- Job: one of four landing legs of a 27 kg seeding drone; it must also soften the landing.
- Datum: the axis of a level 40 mm tube, at the inner of two clamps. Outward is away from the machine's centre, which is 327 mm inward.
- The clamps stand at 0 and 24 mm outward. Each has a flat underside 23 mm below the axis, 56 mm wide and 8 mm long, with M4 bolts 24 mm either side of the tube.
- The sole stands 539 mm below the axis, at least 500 mm from the machine's centre.
- Nothing may reach more than 50 mm inward of the datum: a seed tube swings there.
- Load: 200 N upward at the foot in a 3 g landing, with less than 60 mm of sink; 400 N without yielding if only two feet touch. Feet slide on wet ground.
- Mud and water.
- 60 a year.

The leg has to be strut and spring at once, so I make it one flat strip, 6 mm thick, bent at knee and foot. It leans out 16 degrees, which puts the toe 202 mm beyond the knee.

With the load at the toe, the lower end of the knee's bend sees 200 N × 0.194 m = 39 N·m. A strip 36 mm wide there and 20 mm at the foot would carry that at 180 MPa, but only until the leg gives. On wet ground nothing holds the foot: it slides outward as the leg bends, the toe lifts, and the load stands under the heel with a longer lever. Worked out on the bent shape, that lever is about 0.284 m at 200 N, which makes 57 N·m, 260 MPa and 78 mm of sink. When two feet take everything it is about 0.4 m: 400 N × 0.4 m = 160 N·m, or 740 MPa. 7075-T6 yields at about 500 MPa.

So such a leg would sink 18 mm too far at 3 g, and yield on two feet. I therefore make the strip 60 mm wide all the way from tab to toe, which costs 0.3 kg a leg. With the load under the heel, the lever squared and summed along the leg is 7.35 million mm³, so the unbent shape sinks 200 N × 7.35 million mm³ / (72 000 N/mm² × 1080 mm⁴) = 19 mm. As the leg bends, the lever at the knee grows by a third, and that brings the estimate at 3 g to 30 mm, to be tested. On two feet the upper end of the knee's bend sees 400 N × 0.35 m = 140 N·m, which is 390 MPa in 60 × 6 mm. 6061 would yield there; 7075-T6 does not.

The bending moment falls toward the foot, but a taper that follows it makes the leg too limber, so the strip has none. The tab is 60 mm wide to take bolts 48 mm apart. One of these legs carries a white cable tie, 120 mm long. The strip measures 132 mm round, so I ask the tie's designer for a 200 mm one.

The blank is laser-cut along the grain and bent at 36 mm inside radius, six thicknesses. This alloy cracks in tight bends, and handbooks ask for about eight thicknesses at 6 mm, so a trial bend comes first. The leg is then drilled and anodised.

The model, in build123d:

```python
"""End leg. The origin is the knee, on the tab's top face: 57 mm outward of the brief's datum and 23 mm below it. x runs outward, z up."""

from math import cos, radians, sin, tan
from build123d import *

CLAMP_H = 23
CLAMP_BOLTS = 48
UPPER_T = 3
SPINE_UP = 2 * CLAMP_H + UPPER_T
M4_CLEAR = 4.5
LEG_T, LEG_R, LEG_SPLAY, LEG_TOE = 6, 36, 16, 56
LEG_TAB_W, LEG_W, LEG_FOOT_W = 60, 60, 60  # under the clamps, below the knee, at the foot; a taper makes it too limber
GROUND = -490  # soles of the feet, from a level SPINE_UP below the tube's axis
LEG_CLAMPS, LEG_TAB = (-57, -33), -63  # from the knee
CUT = Mode.SUBTRACT
BACK = (0, 1, 0)
FRONT = (0, -1, 0)


def polar(radius, angle):
    return radius * cos(radians(angle)), radius * sin(radians(angle))


LEG_HOLES = [(x, s * CLAMP_BOLTS / 2) for x in LEG_CLAMPS for s in (-1, 1)]
LEG_BEND, LEG_MEAN_R = 90 - LEG_SPLAY, LEG_R + LEG_T / 2
LEG_SETBACK = LEG_MEAN_R * tan(radians(LEG_BEND / 2))


def leg_height(tube_z):
    """From the middle of the tab to the middle of the foot."""
    return tube_z - CLAMP_H - LEG_T - GROUND


def leg_section(plane, width):
    with BuildSketch(plane) as strip:
        Rectangle(width, LEG_T)
    return strip.sketch


height = leg_height(SPINE_UP)

ankle, middle = height * tan(radians(LEG_SPLAY)), -LEG_T / 2
knee = []
for k in range(7):
    c, s = polar(1, LEG_BEND * k / 6)
    plane = Plane((LEG_MEAN_R * s - LEG_SETBACK, 0, middle + LEG_MEAN_R * (c - 1)), BACK, (c, 0, -s))
    knee.append(leg_section(plane, LEG_TAB_W + (LEG_W - LEG_TAB_W) * k / 6))
heel = ankle + LEG_SETBACK
shank_end = leg_section(Plane((heel - LEG_MEAN_R * s, 0, middle - height + LEG_MEAN_R * (1 - c)), BACK, (c, 0, -s)), LEG_FOOT_W)
with BuildPart() as strip:
    with BuildSketch():
        with Locations((LEG_TAB, 0)):
            Rectangle(-LEG_TAB - LEG_SETBACK, LEG_TAB_W, align=(Align.MIN, Align.CENTER))
        fillet(vertices().group_by(Axis.X)[0], 4)
        with Locations(*LEG_HOLES):
            Circle(M4_CLEAR / 2, mode=CUT)
    extrude(amount=-LEG_T)
    loft(knee)
    loft([knee[-1], shank_end], ruled=True)
    revolve(shank_end, Axis((heel, 0, middle - height + LEG_MEAN_R), FRONT), LEG_BEND)
    with BuildSketch(Plane.XY.offset(-height)):
        with Locations((heel, 0)):
            Rectangle(LEG_TOE - LEG_SETBACK, LEG_FOOT_W, align=(Align.MIN, Align.CENTER))
        fillet(vertices().group_by(Axis.X)[-1], 8)
    extrude(amount=-LEG_T)

result = strip.part
```
